- Lid of the gear case in each foot of a walking toy. The same lid serves left and right, unmirrored: 200,000 a year.
- Datum: seam with the case, x into the lid, y along the motor, z from the floor.
- Motor: axis at z 15.6, front face at y 12; 20 mm across, flats 7.5 mm from the seam, 25 mm long. Front boss 6.15 × 1.7 mm; its shaft ends at y −16.6.
- First gear: ends at x 4.1, on a 2 mm pin to x 7 at y 19, z 24.1.
- Second: ends at x 7.1, at y 27.5, z 20.8; the case alone holds its pin.
- Wheel axle: 2 mm, turning, at y 31.3, z 12.5; it passes through in the left foot, but in the right foot it ends at x 8, with a 0.2 mm chamfer. Its gear ends at x 7.1 and can move 0.2 mm toward the case.
- Lead sleeve: 3 mm across, at y −15.4, z 23.1.
- Foot: posts at x 8.7 with 4.1 mm holes, 3 mm deep, at y 11, z 10 and, in the right foot only, also at y −8, z 10.
- Case ears with pilot holes for 2.3 × 6 mm tapping screws at (−19.5, 11) and (4, 29.8).
- Wheel torque 25 mN m running, 95 mN m at most, with the wheel held.

Lid and case close round the motor like a clam, so the lid repeats the case's outline: a shell 8.6 mm deep with 1 mm walls, in ABS, injection moulded. Its inside clears the motor's flats by 0.1 mm.

A rib with a half-round notch closes on the motor's front boss, which fixes the shaft relative to the gears. Three hubs end 0.2 mm from the gears and keep them in line. Only the first has a pin seat, 3 mm deep, so that pin is held at both ends. The third is bored right through for the axle; its gear loads it with 25 / 6 = 4 N running and 95 / 6 = 16 N with the wheel held. In the left foot 1 mm of the bore bears, at 16 / (2 × 1) = 8 MPa at most, where ABS yields at about 40.

In the right foot an axle that ends at x 8 is too short for this bore: between the bore's 0.3 mm lead-in and the axle's chamfer only 0.2 mm would bear, and the gear's end play can take that away. So the axle's designer is asked to make the right axle 1 mm longer at this end, 31 mm in all, to x 9, with its knurls still under the gear and the wheel. Its full diameter then reaches x 9 − 0.2 = 8.8, and with the gear moved 0.2 mm toward the case still x 8.6, the lid's outer face. It bears on 1 mm as in the left foot, at the same 8 MPa at most. The bore is open at that face, and the axle's end stands 0.4 mm out of it, clear of the foot's wall.

The back wall is notched for the shaft's end. Next to it, half of a 2.7 mm hole squeezes the 3 mm sleeve onto the leads, so a pull does not reach the motor's tags.

Two pegs outside fit the right foot's posts; the left foot uses one of them. Thin ears take the screws, and a window lets air to the motor.

CAD program (build123d, mm):

```python
"""Gear lid."""

import math
from build123d import *

WALL = 1
GAP = 0.2
DRAFT, SLIM = 1, 0.55  # degrees, on walls and on ribs, bosses and bores
PAST = 2  # a room runs this far past the parting
LEAD = 0.3  # lead-in at the mouth of a bore
PILOT_D = 1.8
CLEAR_D = 2.5
BOSS_D = 4.4
MODULE = 0.5
PINION_TEETH = 12
WHEEL_TEETH = 24
PINION_SHIFT = 0.3
WHEEL_FACE = 2.2
STEP = 3
WORM_D = 5
WORM_AT = 7
WORM_CENTRES = (WORM_D + MODULE * WHEEL_TEETH) / 2
STAGE_CENTRES = MODULE * ((PINION_TEETH + WHEEL_TEETH) / 2 + PINION_SHIFT)
PIN_D = 2
PIN_SPARE = 0.7
MOTOR_LENGTH = 25
MOTOR_TAIL = 2.3
SHAFT_D = 2
NOSE_D = 6.15
NOSE_SEAT, TAIL_STOP = NOSE_D + 0.05, MOTOR_LENGTH + MOTOR_TAIL + 0.1
SIDE = Plane.YZ  # sketches (y, z), heights along x
FRONT = Plane.XZ  # sketches (x, z), heights toward the viewer
PLAN = Plane.XY  # sketches (x, y), heights along z
CUT = Mode.SUBTRACT


def polar(centre, radius, angle):
    return centre[0] + radius * math.cos(math.radians(angle)), centre[1] + radius * math.sin(math.radians(angle))


def rect(u0, u1, v0, v1, r=0):
    return [(u0, v0, r), (u1, v0, r), (u1, v1, r), (u0, v1, r)]


def inward(points):
    """The inward normal of each edge of a polygon."""
    edges = list(zip(points, [*points[1:], points[0]]))
    hand = math.copysign(1, sum(a[0] * b[1] - b[0] * a[1] for a, b in edges))
    return [Vector(a[1] - b[1], b[0] - a[0]).normalized() * hand for a, b in edges]


def inset(points, by):
    """The polygon (u, v, corner radius) with its edges moved in, all alike or each by its own amount."""
    by = by if isinstance(by, list) else [by] * len(points)
    normals, moved = inward(points), []
    for k, p in enumerate(points):
        a, b = normals[k - 1], normals[k]
        det = a.X * b.Y - a.Y * b.X
        shift = Vector(by[k - 1] * b.Y - by[k] * a.Y, by[k] * a.X - by[k - 1] * b.X) / det if abs(det) > 1e-6 else b * by[k]
        convex = (Vector(*points[(k + 1) % len(points)][:2]) - Vector(*p[:2])).dot(a) > 0
        radius = max(p[2] - (by[k - 1] + by[k]) / 2 * (1 if convex else -1), 0.3) if len(p) > 2 and p[2] else 0
        moved.append((p[0] + shift.X, p[1] + shift.Y, radius))
    return moved


def outline(plane, points, height=0):
    """A closed sketch of lines and corner arcs, at a height over the plane."""
    spots = [Vector(p[0], p[1], height) for p in points]
    ways = [((spots[k - 1] - s).normalized(), (spots[(k + 1) % len(spots)] - s).normalized()) for k, s in enumerate(spots)]
    halves = [math.radians(a.get_angle(b)) / 2 for a, b in ways]
    legs = [p[2] / math.tan(h) if len(p) > 2 else 0 for p, h in zip(points, halves)]
    room = [0.96 * (spots[k] - spots[k - 1]).length / max(legs[k] + legs[k - 1], 1e-9) for k in range(len(spots))]
    legs = [leg * min(1, room[k], room[(k + 1) % len(spots)]) for k, leg in enumerate(legs)]
    edges = []
    for k, (s, (a, b), leg, half) in enumerate(zip(spots, ways, legs, halves)):
        edges.append(Edge.make_line(spots[k - 1] + ways[k - 1][1] * legs[k - 1], s + a * leg))
        if leg:
            crown = s + (a + b).normalized() * leg * (1 - math.sin(half)) / math.cos(half)
            edges.append(Edge.make_three_point_arc(s + a * leg, crown, s + b * leg))
    return plane * Wire(edges)


def pad(plane, points, start, end, draft=DRAFT, wall=0, edge=0):
    """The outline drawn from start to end, narrowing by the draft; edge rounds its far end. With wall: the room inside it."""
    way, slope = math.copysign(1, end - start), math.tan(math.radians(draft))
    heights = (start - way * PAST, end - way * wall) if wall else (start, end)
    wires = [outline(plane, inset(points, wall + slope * way * (h - start)), h) for h in heights]
    solid = Solid.make_loft(wires, ruled=True) if draft else Solid.extrude(Face(wires[0]), plane.z_dir * (heights[1] - heights[0]))
    if edge > wall:
        solid = solid.fillet(edge - wall, solid.faces().sort_by(Axis(plane.origin, plane.z_dir * way))[-1].edges())
    return solid


def peg(plane, at, d, start, end, draft=DRAFT):
    """A round post or hole, d across at start and narrowing toward its end (widening with a negative draft)."""
    base = Plane(plane.from_local_coords((*at, start)), plane.x_dir, plane.z_dir * math.copysign(1, end - start))
    length = abs(end - start)
    if not draft:
        return Solid.make_cylinder(d / 2, length, base)
    return Solid.make_cone(d / 2, d / 2 - length * math.tan(math.radians(draft)), length, base)


def bar(plane, points, start, end):
    return pad(plane, points, start, end, 0)


def hole(plane, at, d, start, end):
    return peg(plane, at, d, start, end, 0)


def cored(plane, at, mouth, end, mouth_d, end_d):
    """A hole with a lead-in at its mouth."""
    length = abs(end - mouth)
    base = Plane(plane.from_local_coords((*at, mouth)), plane.x_dir, plane.z_dir * math.copysign(1, end - mouth))
    return turned([(0, -0.2), (mouth_d / 2 + LEAD + 0.2, -0.2), (mouth_d / 2, LEAD), (end_d / 2, length), (0, length)], base)


def taper(length, draft=SLIM):
    """How much a diameter changes over that length."""
    return 2 * abs(length) * math.tan(math.radians(draft))


def bore(plane, at, d, mouth, end):
    """A cored hole, d across at its end and drafted toward its mouth."""
    return cored(plane, at, mouth, end, d + taper(mouth - end), d)


def pin_hole(plane, at, d, mouth, end):
    """It has no draft, so that a pin stands or runs true in it."""
    return cored(plane, at, mouth, end, d, d)


def pilot(plane, at, mouth, end, d=PILOT_D):
    return cored(plane, at, mouth, end, d + 0.04, d + 0.04 - taper(mouth - end))


def stroke(points, width):
    """The outline of a line of that width along the points."""
    spots = [Vector(*p[:2]) for p in points]
    normals = [Vector(a.Y - b.Y, b.X - a.X).normalized() for a, b in zip(spots, spots[1:])]
    mitres = [(a + b) / (1 + a.dot(b)) * width / 2 for a, b in zip([normals[0], *normals], [*normals, normals[-1]])]
    return [tuple(s + m)[:2] for s, m in zip(spots, mitres)] + [tuple(s - m)[:2] for s, m in zip(spots, mitres)][::-1]


def turned(points, plane=PLAN):
    """An outline (radius, height, corner radius) revolved about the plane's normal."""
    return plane * Solid.revolve(Face(outline(Plane.XZ, points)), 360, Axis.Z)


def rib(plane, line, tip, root, width=1.0):
    """A rib along the line, that wide at its tip and drafted toward its root."""
    return pad(plane, stroke(line, width), tip, root, -SLIM)


def ear(plane, at, toward, start, end):
    """A round boss on the outside of a case, tied to it by a web."""
    return [peg(plane, at, BOSS_D + 0.4, start, end, SLIM), pad(plane, stroke([at, toward], 3.4), start, end, SLIM)]


RUNNING_BORE = PIN_D + GAP
PIN_SEAT = PIN_D + 0.02
WHEEL_D = 25


def train(plane, face, heading, side, stages):
    """Places of a worm drive whose gear pins stand square to the plane. The motor's face lies at face and points along heading,
    the first step gear lies to that side of it, and stages gives (direction, centre distance, teeth) for each further gear."""
    way = lambda angle: plane.from_local_coords((*polar((0, 0), 1, angle), 0)) - plane.origin
    motor = Plane(plane.from_local_coords((*face, 0)), way(heading + 90 * side), way(heading))
    spots, turns = [polar(polar(face, WORM_AT, heading), WORM_CENTRES, heading + 90 * side)], [heading - 90 * side]
    for angle, distance, count in stages:
        spots.append(polar(spots[-1], distance, angle))
        turns.append(angle + 180 + 180 / count - (turns[-1] - angle) * PINION_TEETH / count)
    gears = [plane.location * Pos(*spot, k * STEP - WHEEL_FACE / 2) * Rot(0, 0, turn) for k, (spot, turn) in enumerate(zip(spots, turns))]
    return {"motor": motor.location, "spots": spots, "turns": turns, "gears": gears, "worm ratio": -side * WHEEL_TEETH}


AXLE_Z = WHEEL_D / 2
CASE_HALF = 8.6
CASE_MOTOR = (12, 15.6)
LAST_DROP = CASE_MOTOR[1] + WORM_CENTRES - STAGE_CENTRES * math.sin(math.radians(21)) - AXLE_Z
FOOT_TRAIN = train(SIDE, CASE_MOTOR, 0, 1, [(-21, STAGE_CENTRES, WHEEL_TEETH), (-math.degrees(math.asin(LAST_DROP / STAGE_CENTRES)), STAGE_CENTRES, WHEEL_TEETH)])
DRIVE_AXLE = FOOT_TRAIN["spots"][2]
CASE_BACK, CASE_LOW, CASE_HIGH = CASE_MOTOR[0] - TAIL_STOP - WALL, CASE_MOTOR[1] - 11.05, CASE_MOTOR[1] + 11.05
CASE_OUTLINE = [(CASE_BACK, CASE_LOW, 1.5), (39, CASE_LOW, 8), (39, 16, 6), (34.3, 27.4, 8), (23, 32.3, 8), (13.1, 32.3, 5), (10.1, CASE_HIGH, 1), (CASE_BACK, CASE_HIGH, 1.5)]
CASE_EARS = [((-19.5, 11), (-15.9, 11)), ((4, 29.8), (4, 26.2))]
CASE_PEGS, CASE_PEG_D, EAR = [(-8, 10), (11, 10)], 4, 1.5
SLEEVE_D = 3
SLEEVE_Y = CASE_BACK + WALL
SLEEVE_Z = CASE_MOTOR[1] + 7.5


def gear_case_body(side):
    with BuildPart() as body:
        add(pad(SIDE, CASE_OUTLINE, 0, side * CASE_HALF, SLIM))
        add([peg(SIDE, s, CASE_PEG_D, side * (CASE_HALF - 1), side * (CASE_HALF + 2.5)) for s in CASE_PEGS])
        for at, toward in CASE_EARS:
            add(ear(SIDE, at, toward, 0, EAR if side > 0 else -6.5))
        if side < 0:
            add([hole(SIDE, s, 5, -1, PAST - 0.1) for s in FOOT_TRAIN["spots"][1:]])  # stock for the bosses that reach past the seam
    return body.part


def gear_case_room(side):
    with BuildPart() as room:
        add(pad(SIDE, CASE_OUTLINE, 0, side * CASE_HALF, SLIM, WALL))
        y, z = CASE_MOTOR
        add(rib(SIDE, [(y + 0.7, CASE_LOW + 0.5), (y + 0.7, z + 4.4)], 0, side * 8) - hole(FRONT, (0, z), NOSE_SEAT, -y, -y - 2), mode=CUT)  # the halves close round the motor's nose
        add(hole(FRONT, (0, z), SHAFT_D + 1, -SLEEVE_Y - 0.5, -CASE_BACK + 1))  # for the end of its shaft
        faces = [f[side > 0] for f in ((-1.3, 4.3), (1.7, 7.3), (0.7, 7.3))]  # where each gear's hubs end
        add([peg(SIDE, s, 4.2, face, side * 8, -SLIM) for s, face in zip(FOOT_TRAIN["spots"], faces)], mode=CUT)
        seats = (pin_hole,) if side > 0 else (bore, pin_hole)  # the first pin is held at both ends, the second by its long seat in the case
        add([seat(SIDE, s, PIN_SEAT, face, side * (7 + PIN_SPARE / 2)) for seat, s, face in zip(seats, FOOT_TRAIN["spots"], faces)])
        add(bore(SIDE, DRIVE_AXLE, RUNNING_BORE - 0.04, faces[2], side * (CASE_HALF + 0.5)))
        add([hole(SIDE, at, CLEAR_D, -1, 2) if side > 0 else pilot(SIDE, at, 0, -7) for at, _ in CASE_EARS])
        add(hole(FRONT, (0, SLEEVE_Z), SLEEVE_D - 0.3, -SLEEVE_Y - 0.5, -SLEEVE_Y + 2))  # the halves squeeze the sleeve onto the leads
        add(bar(SIDE, rect(-10, 8, 14, 22, 3), side * (CASE_HALF - 2), side * (CASE_HALF + 1)))  # air for the motor
    return room.part


body = gear_case_body(1)
room = gear_case_room(1)

with BuildPart() as shell:
    add(body)
    add(room, mode=CUT)

result = shell.part
```
